A rubber face seal in a robot's turret rubs against the aluminium cheek of the lower arm. The cheek needs a hard running face there. All diameters are about the shoulder axis.

- The two castings stand 2 mm apart.
- The seal's lip runs between 121.4 and 123 mm and stands 1.7 mm out of its groove. It should be pressed down by 0.7 mm.
- The cheek has a 116 mm bearing bore, whose lead-in opens to 117 mm.
- A milled notch in the cheek begins 63.5 mm from the axis.
- The joint turns at up to 350°/s.
- Hose water and detergent outside, grease inside.
- The cheek has no room for screws here.
- 1,200 a year.

The thickness follows from the gap. With 2 mm between the castings and 1.7 mm of free lip, a 1 mm ring leaves 1 mm and presses the lip down by 0.7 mm.

The bore is 117 mm, so the ring ends where the bearing bore's lead-in begins and doesn't hinder the bearing. The outside is 126 mm, which stops 0.5 mm short of the notch. The lip then has 1.5 mm of running face outside it and 2.2 mm inside.

Bare aluminium would wear under a lip that rubs at 6.1 × 0.061 = 0.37 m/s in dirty water. Hard-rolled 301 strip is hard, resists rust and already has a bright, smooth face, so the ring needs no grinding. A laser cuts the two circles and leaves that face untouched.

The ring is flat on both sides and is bonded to the cheek, which also seals the joint behind it.

The model, in build123d:

```python
"""J2 seal ring."""

import math
from collections import namedtuple
from functools import cache
from build123d import *

STOCK = 2
LEAD_IN = 0.5
PITCH_OF = {2.5: 0.45, 3: 0.5, 4: 0.7, 5: 0.8, 6: 1, 8: 1.25, 10: 1.5}


def flat(z, way=1):
    return Plane((0, 0, z), (1, 0, 0), (0, 0, way))


def side(y, way=-1):
    return Plane((0, y, 0), (1, 0, 0), (0, way, 0))


def across(x, way=1):
    return Plane((x, 0, 0), (0, 1, 0), (way, 0, 0))


def polar(r, angle, centre=(0, 0)):
    return centre[0] + r * math.cos(math.radians(angle)), centre[1] + r * math.sin(math.radians(angle))


def arcs(circles):
    """Start, middle and end of each arc of an outline."""
    normals = [math.degrees(math.atan2(b[1] - a[1], b[0] - a[0]) - math.acos((a[2] - b[2]) / math.dist(a[:2], b[:2])))
               for a, b in zip(circles, circles[1:] + circles[:1])]
    result = []
    for (u, v, r), first, last in zip(circles, normals[-1:] + normals[:-1], normals):
        turn = (last - first) % 360 if r > 0 else -((first - last) % 360)
        result.append([polar(r, first + turn * k / 2, (u, v)) for k in range(3)])
    return result


def sketch(circles, plane=Plane.XY):
    if len(circles) == 1:
        return plane * Face(Wire.make_circle(circles[0][2], Plane((*circles[0][:2], 0))))
    bows, edges = arcs(circles), []
    for bow, following in zip(bows, bows[1:] + bows[:1]):
        edges += [Edge.make_three_point_arc(*bow), Edge.make_line(bow[2], following[0])]
    return plane * Face(Wire(edges))


def seat(face, level, at=(0, 0)):
    """The plane that looks along face ("+Y") at that level, with its origin on the point at: (x, y), (x, z) or (y, z)."""
    way, k = int(face[0] + "1"), "XYZ".index(face[1])
    plane = (across, side, flat)[k](level, way)
    return Plane((*at[:k], level, *at[k:]), plane.x_dir, plane.z_dir)


def prism(axis, circles, start, end, draft=0, mode=Mode.ADD):
    """An outline extruded along an axis; with draft it narrows toward the end."""
    plane = {"X": across, "Y": side, "Z": flat}[axis]
    way = (plane(end).origin - plane(start).origin).normalized()
    face = sketch(circles, plane(start))
    return extrude(face if face.normal_at().dot(way) > 0 else -face, abs(end - start), taper=draft, mode=mode)


def pilot_hole(cut):
    """Diameter and full depth of the drill that goes before a tap or reamer."""
    if cut.kind == "tap":
        return round(cut.d - PITCH_OF[cut.d], 1), cut.depth + 2 * PITCH_OF[cut.d]
    return cut.d - 0.2, cut.depth + 1


def machine(cuts, frame=Location()):
    """Takes the features out of the piece that is being built."""
    for cut in cuts:
        way, r, low = int(cut.face[0] + "1"), cut.d / 2, -cut.depth
        if cut.kind == "thread":
            continue
        if cut.kind in ("face", "pocket"):
            above = 4 * STOCK if cut.kind == "face" else 0
            tool = prism(cut.face[1], cut.at, cut.level + way * low, cut.level + way * above, mode=Mode.PRIVATE)
            add(frame * tool, mode=Mode.SUBTRACT, clean=False)
            continue
        if cut.kind == "bore":
            profile = [(0, 0), (r + LEAD_IN, 0), (r, -LEAD_IN), (r, low), (0, low)]
        elif cut.kind == "spigot":
            profile = [(r - LEAD_IN, 0), (cut.more / 2, 0), (cut.more / 2, low), (r, low), (r, -LEAD_IN)]
        elif cut.kind == "groove":
            profile = [(r, 0), (cut.more / 2, 0), (cut.more / 2, low), (r, low)]
        elif cut.kind in ("tap", "ream") and not cut.more:
            d, deep = pilot_hole(cut)
            profile = [(0, 0), (r, 0), (r, low), (d / 2, low), (d / 2, -deep), (0, -deep - 0.18 * d)]
        else:
            profile = [(0, 0), (r, 0), (r, low), (0, low)]
        tool = Solid.revolve(Face(Wire.make_polygon([(u, 0, v) for u, v in profile])), 360, Axis.Z)
        add([frame * seat(cut.face, cut.level, p).location * tool for p in cut.at], mode=Mode.SUBTRACT, clean=False)


ON_AXIS = [(0, 0)]
Plate = namedtuple("Plate", "t outline windows cuts", defaults=[(), ()])


def cut_plate(plate):
    prism("Z", plate.outline, 0, plate.t)
    for window in plate.windows:
        prism("Z", window, 0, plate.t, mode=Mode.SUBTRACT)
    machine(plate.cuts)


def rounds(points, d):
    return [[(*p[:2], d / 2)] for p in points]


J2_BEARING = (100, 116, 8)
J3_FACE_SEAL = (85, 92, 4.7)
SEAL_RING_T = 1
NECK_R = 76
J1_FLANGE_D = 140
PORT_THREAD = 12
PITCH_OF[PORT_THREAD] = 1
J1_SEAL_RING, J2_SEAL_RING, J3_SEAL_RING = (Plate(SEAL_RING_T, [(0, 0, outer / 2)], rounds(ON_AXIS, bore))
                                            for bore, outer in ((J1_FLANGE_D + 1, 2 * NECK_R), (J2_BEARING[1] + 1, 126), (J3_FACE_SEAL[0], 97)))


def plate(piece):
    with BuildPart() as part:
        cut_plate(piece)
    return part.part


@cache
def make_j2_seal_ring():
    return plate(J2_SEAL_RING)


result = make_j2_seal_ring()
```
